Behind the palm of a prosthetic hand lie a circuit board and its plugs, in a room 41 mm wide and 40 high. Close that room so that a technician can open it with one screwdriver.

The palm frame's back is part of a cylinder of 40 mm radius, its axis along the hand. The frame is 51 mm wide and 48.3 high at its middle. Measured up from its lower edge, two M1.6 threads stand on the crown at 2.5 and 46.5. A wrist flange sits against the lower edge.

On the thumb's side the frame's outline is drawn in by 4.5 mm between heights 16 and 25, and runs back to full width at 8 and 33. The lower corner on that side is cut off by 4 mm. The piece has to follow it, or it catches the glove.

It takes knocks and the pressure of a glove, no working load. Yearly need: 100.

The cover carries nothing, so 1 mm sheet is enough. It is laser-cut flat, then rolled to a 40 mm inside radius so that it lies on the frame all over.

Rolling strains the outer skin by 0.5/40.5 = 1.2 percent. 5052-H32 yields at about 0.3 percent and keeps most of the curve. A hard alloy such as 7075-T6 yields at about 0.7 percent, and more than half of the bend would spring back.

The drawn-in edge on the thumb's side is laid out round the curve before cutting, so it matches the frame once rolled. The lower edge stays 0.2 mm off the wrist flange. The upper edge runs 0.7 mm past the frame's middle.

Two countersunk M1.6 screws on the crown hold it. A standard M1.6 head is a 90° cone of 3.6 mm to its sharp edge, and in a sink of 3.2 mm it would stand up to 0.2 mm proud under the glove. The sinks are therefore 3.6 mm wide and 0.8 deep, so that the heads lie flush. Tumbling takes off the cut edges' burr, and anodising follows.

CAD program (FreeCAD, mm):

```python
"""Back cover, drawn in its place on the hand: the frame's lower edge is at z = 14 and its crown at x = 2. The back faces +y, and the thumb's side -x."""

import math
import FreeCAD as App
import Part
from FreeCAD import Vector

PALM_X = 2
PALM_HALF = 25.5
PALM_BOTTOM = 14
PALM_LEFT = PALM_X - PALM_HALF
WAIST_X = -19
THUMB_SIDE = ((PALM_LEFT, 47, 12), (WAIST_X, 39, 8), (WAIST_X, 30, 8), (PALM_LEFT, 22, 4), (PALM_LEFT, 18, 4), (PALM_LEFT + 4, PALM_BOTTOM))  # x, z, radius
BACK_R, CROWN, COVER_T, COVER_TOP, COVER_SCREWS = 40, 18.6, 1, 63, (16.5, 60.5)  # two countersunk screws hold the cover
Y = Vector(0, 1, 0)


def outline(origin, x_dir, *corners):
    """A closed, upright face through corners (a, b) or (a, b, radius), a along x_dir and b along z. The first corner is sharp."""
    points = [origin + x_dir * c[0] + Vector(0, 0, c[1]) for c in corners]
    edges = []
    last = points[0]
    for i in range(1, len(corners)):
        point = points[i]
        if len(corners[i]) == 3:
            radius = corners[i][2]
            before = (points[i - 1] - point).normalize()
            after = (points[(i + 1) % len(points)] - point).normalize()
            half = before.getAngle(after) / 2
            start = point + before * (radius / math.tan(half))
            end = point + after * (radius / math.tan(half))
            middle = point + (before + after).normalize() * (radius / math.sin(half) - radius)
            edges.append(Part.LineSegment(last, start).toShape())
            edges.append(Part.Arc(start, middle, end).toShape())
            last = end
        else:
            edges.append(Part.LineSegment(last, point).toShape())
            last = point
    edges.append(Part.LineSegment(last, points[0]).toShape())
    return Part.Face(Part.Wire(edges))


def polar(length, degrees):
    return length * math.cos(math.radians(degrees)), length * math.sin(math.radians(degrees))


CUT_CLEARANCE = {1.6: 2, 2: 2.4, 3: 3.4}  # in laser-cut plates
COVER_ANGLE = math.degrees(math.asin(PALM_HALF / (BACK_R + COVER_T)))  # to each side of the crown
COVER_SINKS = [Vector(PALM_X, CROWN + COVER_T, z) for z in COVER_SCREWS]
COVER_R, COVER_BOTTOM = BACK_R + COVER_T / 2, PALM_BOTTOM + 0.2
COVER_EDGE = [(COVER_R * (math.radians(COVER_ANGLE) - math.asin((PALM_X - x) / (BACK_R + COVER_T))), max(z, COVER_BOTTOM), *radius)
              for x, z, *radius in ((PALM_LEFT, COVER_TOP), *THUMB_SIDE)]  # the thumb's side of the frame, measured round the curve

# The curved plate
center = Vector(PALM_X, CROWN - BACK_R, COVER_BOTTOM)
angles = (90 - COVER_ANGLE, 91, 92 + COVER_ANGLE)
outer = [center + Vector(*polar(BACK_R + COVER_T, a)) for a in angles]
inner = [center + Vector(*polar(BACK_R, a)) for a in angles]
profile = Part.Wire([
    Part.Arc(*outer).toShape(),
    Part.LineSegment(outer[2], inner[2]).toShape(),
    Part.Arc(*reversed(inner)).toShape(),
    Part.LineSegment(inner[0], outer[0]).toShape(),
])
cover = Part.Face(profile).extrude(Vector(0, 0, COVER_TOP - COVER_BOTTOM))

# The thumb's side, cut square to the middle of its edge
middle = max(along for along, *_ in COVER_EDGE) / 2
x, y = polar(1, 90 + COVER_ANGLE - math.degrees(middle / COVER_R))
outward = Vector(x, y, 0)
x_dir = Vector(y, -x, 0)
origin = Vector(PALM_X, CROWN - BACK_R, 0) + outward * COVER_R - x_dir * middle
edge = outline(origin - outward * (3 * COVER_T), x_dir, *COVER_EDGE, (-5, COVER_BOTTOM), (-5, COVER_TOP))
cover = cover.cut(edge.extrude(outward * (6 * COVER_T)))

for at in COVER_SINKS:
    cover = cover.cut(Part.makeCone(3.6 / 2, 3.6 / 2 - 0.8, 0.8, at, -Y))  # as wide as the head's cone at its sharp edge
    cover = cover.cut(Part.makeCylinder(CUT_CLEARANCE[1.6] / 2, 2 * COVER_T, at, -Y))

result = cover.removeSplitter()
Part.show(result)
```
